The last joint of a robot arm needs a round piece that carries the tool flange and houses a small circuit board. z = 0 is the joint's face; angles are seen from the tool.

- **Joint:** a spigot Ø80 × 3, 12 M4 × 14 screws that come through its 6 mm flange on Ø94 from 15°, and a 4 mm dowel at 0°. Inside the spigot's edge, the heads of 14 M5 screws on Ø54 stand up to z = 8 and reach out to Ø62.5.
- **Tool flange, Ø113, seated metal on metal at z = 14:** it has a recess Ø89 × 2.5, six M4 screws on Ø101 from 30°, reaching in 8.5, and 4 mm dowels at 60° and 180°.
- **Light ring:** it lies between z = 11 and 14, outside Ø108.
- **Board:** Ø84, underside at z = 10, three M3 on Ø74 from 60°. Solder pins stand out below it near a radius of 33, at 150° and 240°. Six lamps on its rim, from 15° in steps of 60°, must light the ring.

The joint's peak is 200 N m. The part is handled daily. 600 a year.

Nearly every face is round and concentric, so this is a turned part in 6061-T6, drilled from both sides.

The outside is Ø113 up to z = 11. Above it a land of Ø108 rises to z = 14, where the tool flange sits. Metal bears the load, and the light ring round the land isn't crushed. A short spigot of Ø88.9 centres the flange.

The joint's M4 threads go right through. They are 11 deep where a lamp window cuts them short, and the screws use 8. The joint's 200 N m turns about the axis, so friction at each screw must hold 200 / (12 × 0.047) = 0.35 kN. Tightened to 3.5 N m, a screw clamps with about 3.5 / (0.2 × 0.004) = 4400 N, which holds 0.5 kN at a friction of 0.12. A tilt of 200 N m would pull the worst screw with 2 × 200 / (12 × 0.047) = 0.7 kN, well under its clamp.

Inside, a shelf from Ø66 to Ø86 carries the board at z = 10. Two shallow pockets, 2.5 deep, keep the solder pins off the metal. Six windows, 10 wide, are slotted through the land in front of the lamps. They lie between the tool flange's screws, with about 6 mm of metal to each thread. The dowels stand 120° apart, so the flange fits one way only.

CAD program (CadQuery, mm):

```python
"""Head base."""

import math
import cadquery as cq

LINK_FIT = 0.12  # play of the spigot in the tool flange's recess
LEAD = 0.5  # lead-in chamfer
PILOT_L = 3
HEAD_D = 113
HEAD_BASE_T = 11
LIGHT_T = 3
HEAD_ROOM_D = 86
HEAD_SCREW_CIRCLE = 101
HEAD_SHELF_D = 66
HEAD_SHELF_Z = 10
TOOL_BOARD_CIRCLE = 74
HEAD_LAND_D, HEAD_SPIGOT_D, HEAD_SPIGOT_L = 108, 89, 2  # the light ring lies round the land
LAMP_ANGLES, WINDOW_W = range(15, 360, 60), 10  # each lamp shines through a window in the land
PORT_ANGLE = 240
HEAD_DOWELS = {"head dowel": 60, "second dowel": 180}  # their angles, midway between the tool flange's screws
PITCH = {2.5: 0.45, 3: 0.5, 4: 0.7, 5: 0.8, 6: 1, 8: 1.25, 10: 1.5, 12: 1, 17: 0.5, 22: 0.75, 25: 1.5}
TOOL_SOCKETS = {"J1": (24, 150), "J2": (27, PORT_ANGLE), "J3": (33, 0), "J4": (33, 110)}  # radius and angle of each mouth

PILOT = 80
M = 4  # thread of the link, mount and reducer screws
CIRCLE = 94  # of the link and mount screws
DOWEL = 4
HEAD_LAND_Z = HEAD_BASE_T + LIGHT_T


def up(z):
    return cq.Workplane("XY", origin=(0, 0, z))


def down(z):
    return cq.Workplane(cq.Plane((0, 0, z), (1, 0, 0), (0, 0, -1)))


def polar(r, angle):
    return r * math.cos(math.radians(angle)), r * math.sin(math.radians(angle))


def head_base_profile():
    """The half section, as (radius, z), with its chamfers."""
    edge = 0.3
    outer, land, spigot = HEAD_D / 2, HEAD_LAND_D / 2, (HEAD_SPIGOT_D - LINK_FIT) / 2
    room, shelf, pilot = HEAD_ROOM_D / 2, HEAD_SHELF_D / 2, PILOT / 2
    top = HEAD_LAND_Z + HEAD_SPIGOT_L
    return [
        (outer - edge, 0), (outer, edge),
        (outer, HEAD_BASE_T - edge), (outer - edge, HEAD_BASE_T),
        (land, HEAD_BASE_T),
        (land, HEAD_LAND_Z - edge), (land - edge, HEAD_LAND_Z),
        (spigot, HEAD_LAND_Z),
        (spigot, top - edge), (spigot - edge, top),
        (room, top), (room, HEAD_SHELF_Z),
        (shelf, HEAD_SHELF_Z), (shelf, PILOT_L + 1),
        (pilot, PILOT_L + 1),
        (pilot, LEAD), (pilot + LEAD, 0),
    ]


head = cq.Workplane("XZ").polyline(head_base_profile()).close().revolve(360, (0, 0, 0), (0, 1, 0))

# Lamp windows
head = (
    head.copyWorkplane(up(HEAD_BASE_T))
    .polarArray(HEAD_SCREW_CIRCLE / 2, LAMP_ANGLES[0], 360, len(LAMP_ANGLES))
    .rect(HEAD_D - HEAD_ROOM_D, WINDOW_W)
    .cutBlind(LIGHT_T + HEAD_SPIGOT_L)
)

# Link screws and dowel
head = head.copyWorkplane(down(0)).polarArray(CIRCLE / 2, 15, 360, 12).hole(M, HEAD_LAND_Z)
head = (
    head.copyWorkplane(down(0))
    .pushPoints([(CIRCLE / 2, 0)])
    .cboreHole(DOWEL - 0.2, DOWEL, DOWEL + LEAD, DOWEL + LEAD + 1)
)

# Head screws and dowels
head = (
    head.copyWorkplane(up(HEAD_LAND_Z))
    .polarArray(HEAD_SCREW_CIRCLE / 2, 30, 360, 6)
    .cboreHole(4 - PITCH[4], 4, 10, 10 + 2.5 * PITCH[4])
)
head = (
    head.copyWorkplane(up(HEAD_LAND_Z))
    .pushPoints([polar(HEAD_SCREW_CIRCLE / 2, angle) for angle in HEAD_DOWELS.values()])
    .cboreHole(4 - 0.2, 4, 6, 6 + 1)
)

# Board screws, and reliefs under its sockets
head = (
    head.copyWorkplane(up(HEAD_SHELF_Z))
    .polarArray(TOOL_BOARD_CIRCLE / 2, 60, 360, 3)
    .hole(3, HEAD_SHELF_Z - PILOT_L - 1)
)
head = (
    head.copyWorkplane(up(HEAD_SHELF_Z))
    .pushPoints([polar(HEAD_SHELF_D / 2, TOOL_SOCKETS[ref][1]) for ref in ("J1", "J2")])
    .hole(19, 2.5)
)

result = head
```
